- Reservoir of a recirculating chiller: holds at least 0.3 L, feeds the pump below and takes the return flow, 2 L/min.
- Datum: filler axis at the underside of the lid; x to the rear, y to the far side, z up.
- A flat polypropylene lid, 72 × 50 mm, closes the top and carries the tank.
- Pump inlet: upright 18 mm barb at (0, −10), tip at z = −241.5. Its hose is fitted with the tank already hanging, so it must first slip clear of that barb.
- Return hose: rises at (22, −10). Both hoses are 8 mm bore, clamped.
- Float switch: M8 stem down through the floor at (−16, 6); inside, a 19 mm hexagon and 62 mm of height.
- Room: x −36 to 39, y −26 to 26. Foam 6 mm thick goes under the floor.
- Water or 20% glycol, 5 to 45 °C; 0.2 bar from warmed air.
- 1,500 a year.

Polypropylene stands water and glycol and welds to the lid, so the joint needs no gasket. Injection moulding makes the box and both hose stems in one piece, with no hose fittings to leak.

- **Body:** 70 × 48 mm at the rim, 138.5 mm high, about 0.33 L. Roughly 0.1 L of that lies below the float's trip level, which leaves about 0.23 L to use. The sides taper 1° to leave the mould.
- **Walls:** an even 2.5 mm. At 0.2 bar the widest side sees 0.02 × 65² / (2 × 2.5²) = 7 MPa, low for polypropylene.
- **Stem roots:** 6 mm long, tapering from 12 to 8.5 mm, which keeps the hoses below the foam.
- **Suction stem:** 38 mm beyond its root, 20 mm more than the return's. The hose slides up that far, passes the pump's 18 mm barb and is drawn down. A ramp behind the crest lets it come back.
- **Bores:** 6.4 mm narrowing to 5.5 mm, for draft. Slides form the barbs, which would lock in a straight pull.
- **Float hole:** 8.4 mm.

The part in OpenSCAD (millimetres):

```openscad
// Tank. The origin is on the filler axis at the underside of the floor;
// the brief's datum, the underside of the lid, is at z = 138.5 here.

$fn = 96;

DRAFT = 1;
CAP_X = 213;
CAP_Y = 60;
TANK_L = 70;
TANK_W = 48;
TANK_H = 138.5;
TANK_R = 9;
WALL = 2.5;
BORE = 6;
STEM_D = 8.5;
BARB_D = 9.6;
BARB_L = 18;
BARB_CONE = 6;
COLLAR_D = 12;
HOSE_BORE = 8;
LAG_T = 6;
SLIP = BARB_L + 2;  // the suction hose slips this far up its stem to pass over the pump's barb
PUMP_X = 213;
PUMP_Y = 50;
FLOAT_AT = [-16, 6];
COUPLING_X = [200, 235];
TANK_SPIGOTS = [for (x = [PUMP_X, COUPLING_X[1]]) [x - CAP_X, PUMP_Y - CAP_Y]];
SPIGOT_L = [BARB_L + SLIP, BARB_L];
SPIGOT_RAMP = [2, 0];
eps = 0.01;

// A round body from its half section [r, z].
module turned(outline) {
    rotate_extrude() polygon(outline);
}

// The solid stem for a hose of 8 mm bore; over a ramp the hose can be drawn back.
module barb(length = BARB_L, ramp = 0) {
    root = length - BARB_CONE;
    turned([
        [0, -eps], [STEM_D / 2, -eps], [STEM_D / 2, root - ramp],
        [BARB_D / 2, root], [HOSE_BORE / 2, length], [0, length]
    ]);
}

module spigot(length, ramp) {
    // the collar's foot reaches into the tank's floor
    turned([
        [0, -eps], [COLLAR_D / 2, -eps], [COLLAR_D / 2, 0],
        [STEM_D / 2, LAG_T], [0, LAG_T]
    ]);
    translate([0, 0, LAG_T]) barb(length, ramp);
}

// The bore narrows towards the tip.
module spigot_bore(length) {
    tip = LAG_T + length;
    turned([
        [0, -WALL - eps], [BORE / 2 + 0.2, -WALL - eps], [BORE / 2 + 0.2, -WALL],
        [BORE / 2 - 0.25, tip], [BORE / 2 - 0.25, tip + eps], [0, tip + eps]
    ]);
}

// Drafted body with a rounded foot, hulled from its four corner posts.
module tank_body(inset, over = 0) {
    fillet_r = WALL + 1 - inset;
    top_r = TANK_R - inset;
    foot_r = top_r - (TANK_H - inset) * tan(DRAFT);
    arc_x = foot_r - fillet_r * (1 - sin(DRAFT)) / cos(DRAFT);
    steps = 24;
    post = concat(
        [[0, inset]],
        [for (i = [0 : steps])
            let (a = -90 + (90 - DRAFT) * i / steps)
            [arc_x + fillet_r * cos(a), inset + fillet_r * (1 + sin(a))]],
        [[top_r + over * tan(DRAFT), TANK_H + over], [0, TANK_H + over]]
    );
    hull()
        for (x = [-1, 1], y = [-1, 1])
            translate([x * (TANK_L / 2 - TANK_R), y * (TANK_W / 2 - TANK_R), 0])
                turned(post);
}

difference() {
    union() {
        tank_body(0);
        for (i = [0, 1])
            translate(TANK_SPIGOTS[i]) rotate([180, 0, 0])
                spigot(SPIGOT_L[i], SPIGOT_RAMP[i]);
    }
    tank_body(WALL, eps);
    for (i = [0, 1])
        translate(TANK_SPIGOTS[i]) rotate([180, 0, 0])
            spigot_bore(SPIGOT_L[i]);
    translate([FLOAT_AT[0], FLOAT_AT[1], -eps])
        cylinder(d = 8.4, h = WALL + 2 * eps);
}
```
